Totes slide into a shuttle's bay from either end and must come to rest nearly central. One guide stands along each side of the bay.

Datum: bay's middle, height of the guide's seats.

- Tote: 400 mm wide; its foot band, 13.5 to 21.5 mm up, touches the guide. It arrives up to 12 mm off line and should end within 5. Shifting it takes about 120 N.
- Seats with M4 threads at ±55 and ±342 mm along, 219.5 mm from the middle; they are aluminium.
- Light beams cross the bay 12.5 mm up, at -322, -158 and +322 mm along.
- Room: 760 mm along; moving plates pass 29.5 mm above the seats, screw heads included, and 231 mm from the middle.
- 0 to 40 °C, dusty, no grease.
- 600 a year, one design for both sides.

Totes rub along this piece, and grease would hold dust. Acetal slides dry, and a straight bar of it can be sawn, its ends tapered on a router and its holes drilled in a jig.

The bar is 716 x 25 x 25 mm. Its face stands 204 mm from the middle, which leaves a centred tote 4 mm on each side. Each end tapers by 12 mm over 68, so it catches a tote 16 mm off line.

Acetal grows more than the aluminium under it: about 87 x 10⁻⁶ x 342 x 20 K = 0.6 mm at the outer screws. Their holes are 5.5 mm for M4, with 0.75 mm free all round. They stand 9.5 mm from the back, so that a washer still rests fully on the tapered ends.

Four 8 mm holes let the beams through. They are symmetrical, at ±158 and ±322 mm, so the same bar fits both sides.

CAD program (CadQuery, mm):

```python
"""Tote guide. Its ends taper, to lead the tote in; wide screw holes let it grow with the warmth.

The origin is the middle of its back, 229 from the bay's middle and 12.5 above the seats; x runs along the bar, y up and z into the bay.
"""

import cadquery as cq

BOTH = (-1, 1)
CLEAR = {3: 3.4, 4: 4.5, 5: 5.5, 6: 6.6, 8: 9.0}
SIDE_X = 338
SIDE_T = 8
BEARER_X = 55
DECK_SCREW_X = (BEARER_X, SIDE_X + SIDE_T / 2)
GUIDE_L, GUIDE_T, GUIDE_H, GUIDE_Y = 716, 25, 25, 204  # black tote guides: they centre the tote within 4
GUIDE_EASE_L, GUIDE_EASE = 68, 12
GUIDE_SCREW_Y = 219.5
BEAM_X = (-322, -158, 158, 322)
BEAM_HOLE = 8


def mirrored(half):
    """An outline from its right half."""
    return [*half, *((-x, y) for x, y in reversed(half))]


SUPPORT_X = [s * x for s in BOTH for x in DECK_SCREW_X]

end = GUIDE_L / 2
guide = (
    cq.Workplane("XZ")
    .polyline(mirrored([(end, 0), (end, GUIDE_T - GUIDE_EASE), (end - GUIDE_EASE_L, GUIDE_T)]))
    .close()
    .extrude(GUIDE_H / 2, both=True)
    .copyWorkplane(cq.Workplane("XZ", origin=(0, -GUIDE_H / 2, 0)))
    .pushPoints([(x, GUIDE_Y + GUIDE_T - GUIDE_SCREW_Y) for x in SUPPORT_X])
    .hole(CLEAR[5])
    .copyWorkplane(cq.Workplane("XY", origin=(0, 0, GUIDE_T)))
    .pushPoints([(x, 0) for x in BEAM_X])
    .hole(BEAM_HOLE)
)

result = guide
```
